- A metal stud on an electrical toy brick that carries current from its top down to a strip inside.
- Datum: the brick's top face.
- Above: it must serve as an ordinary stud, 4.9 mm across and 1.8 mm high. Other bricks grip it, and a spring contact wipes its side with about 0.75 N.
- Brick: ABS, with a 2.45 mm hole down to the strip.
- Strip: phosphor bronze, 0.25 mm thick, upper face 4.7 mm below the datum, with a 1.5 mm hole.
- Under the strip there is more than 5 mm of free height.
- Current: 0.15 A, at most 0.4 A. The joint must last without solder.
- Children press bricks on and pull them off. Two in each toy, 40,000 a year.

Without solder, the joint to the strip has to be squeezed metal to metal. So the post is a shouldered rivet. Its 2.4 mm shank runs 4.7 mm down from the head and ends in a shoulder that lands on the strip. The thinner tail passes through the strip and is peened over to a head 2.2 mm across and 0.7 mm high. The shoulder backs the strip while the tail is set, so the clamp does not depend on the ABS, which may creep.

The tail swells to fill the strip's 1.5 mm hole, which makes more contact. The program draws it as set. Before that it is a plain pin 1.4 mm across, which passes the hole, and 1.8 mm long, which holds the 2.8 mm³ of the filled hole and the peened head. At 0.4 A the current is no load on such a section.

The top is a plain stud, 4.9 × 1.8 mm, with a 0.3 mm chamfer to lead bricks on. Brass C260 upsets well, so the post is cold headed from wire with hardly any waste, then gilt so that the wiped side stays bright.

The part in build123d (millimetres):

```python
"""Switch post."""

from build123d import *

PLATE = 3.2  # height of one level; a brick is three
STUD_D, STUD_H = 4.9, 1.8
ROOF = 1.2
LEAD_IN = 0.3
STRIP_T = 0.25
TERMINAL_D = 2.4
RIVET_HOLE = 1.5
RIVET_HEAD_D = 2.2
RIVET_HEAD_H = 0.7
SWITCH_LEVELS = 4
SWITCH_H = 3.5
SWITCH_SEAT = SWITCH_LEVELS * PLATE - ROOF - SWITCH_H


def turned(*points):
    """A solid of revolution about z from (radius, z) corners."""
    with BuildPart() as part:
        with BuildSketch(Plane.XZ):
            Polygon(*points, align=None)
        revolve(axis=Axis.Z)
    return part.part


def stud_profile(neck):
    """A metal stud from its shoulder up; z = 0 is the face that lies on the roof."""
    return [(TERMINAL_D / 2, -neck), (TERMINAL_D / 2, 0), (STUD_D / 2, 0), (STUD_D / 2, STUD_H - LEAD_IN), (STUD_D / 2 - LEAD_IN, STUD_H), (0, STUD_H)]


def rivet_profile(neck):
    """Its tail as set: swollen to fill the strip's hole, and peened over below it."""
    under, r = -neck - STRIP_T, RIVET_HEAD_D / 2
    end = under - RIVET_HEAD_H
    return [(0, end), (r - LEAD_IN, end), (r, end + LEAD_IN), (r, under), (RIVET_HOLE / 2, under), (RIVET_HOLE / 2, -neck)]


neck = SWITCH_LEVELS * PLATE - SWITCH_SEAT

result = turned(*rivet_profile(neck), *stud_profile(neck))
```
